We need a mounting foot for a 690 g transformer. It joins the flat edge of the laminated core to an earthed sheet-metal panel, and it is the core's only path to earth.

The datum is the middle of that core edge, which is 66.68 mm long and 22.2 mm wide, of bare electrical steel. The panel takes two No. 8 or M4 screws on the long centreline, 39.69 mm to each side of the datum. The centre of mass is about 28 mm above the core edge. The panel may be upright, with the screws one above the other.

You have 100 mm along the screw line. Stay within 15 mm of it on both sides, as leads come down beyond that. The air is dry, at 40 °C, but the part must not rust in store. Make it for 200,000 units a year.

A flat strip does the job with no bends. I use 1.2 mm galvanised DX51D, stamped from ready-coated strip, so no plating follows.

It is 90.55 x 20 mm with full-radius ends. The 4.76 mm holes clear either screw and leave 3.2 mm of steel to the end. On an upright panel the weight makes a moment of 6.8 N x 29 mm = 197 N·mm, or 2.5 N at each screw. Over 12.7 mm to the nearest weld that bends the strip to about 7 MPa, which is very little.

Two arc spot welds, 54 mm apart, hold it to the core and carry the earth path. Each weld spot is a 7 mm disc half-sheared 0.25 mm toward the core. The gap this leaves round the spot lets the zinc fume escape. Two 3.2 mm pilot holes, 35.5 mm apart, locate the strip in the die.

The model, in FreeCAD:

```python
"""Foot, drawn with the core below it: the datum on the core's edge is at z = -SPOT_H, and the panel at z = FOOT_T."""

import FreeCAD as App
import Part
from FreeCAD import Vector

FOOT_L, FOOT_W, FOOT_T = 90.55, 20, 1.2
MOUNT_D, MOUNT_PITCH = 4.76, 79.38
SPOT_D, SPOT_H, SPOT_PITCH = 7, 0.25, 54  # weld spots, pushed out toward the core so that the zinc fume gets away
PILOT_D, PILOT_PITCH = 3.2, 35.5


def pair(d, pitch, z, height):
    """Two upright cylinders, pitch apart along x."""
    return [Part.makeCylinder(d / 2, height, Vector(x, 0, z)) for x in (-pitch / 2, pitch / 2)]


r = FOOT_W / 2
x = FOOT_L / 2 - r
outline = Part.Wire([
    Part.LineSegment(Vector(-x, -r, 0), Vector(x, -r, 0)).toShape(),
    Part.Arc(Vector(x, -r, 0), Vector(x + r, 0, 0), Vector(x, r, 0)).toShape(),
    Part.LineSegment(Vector(x, r, 0), Vector(-x, r, 0)).toShape(),
    Part.Arc(Vector(-x, r, 0), Vector(-x - r, 0, 0), Vector(-x, -r, 0)).toShape(),
])
foot = Part.Face(outline).extrude(Vector(0, 0, FOOT_T))
for d, pitch in (MOUNT_D, MOUNT_PITCH), (PILOT_D, PILOT_PITCH):
    foot = foot.cut(pair(d, pitch, -1, FOOT_T + 2))

# Half-sheared weld spots
foot = foot.cut(pair(SPOT_D, SPOT_PITCH, FOOT_T - SPOT_H, SPOT_H + 1))
foot = foot.fuse(pair(SPOT_D, SPOT_PITCH, -SPOT_H, SPOT_H)).removeSplitter()

result = foot
Part.show(result)
```
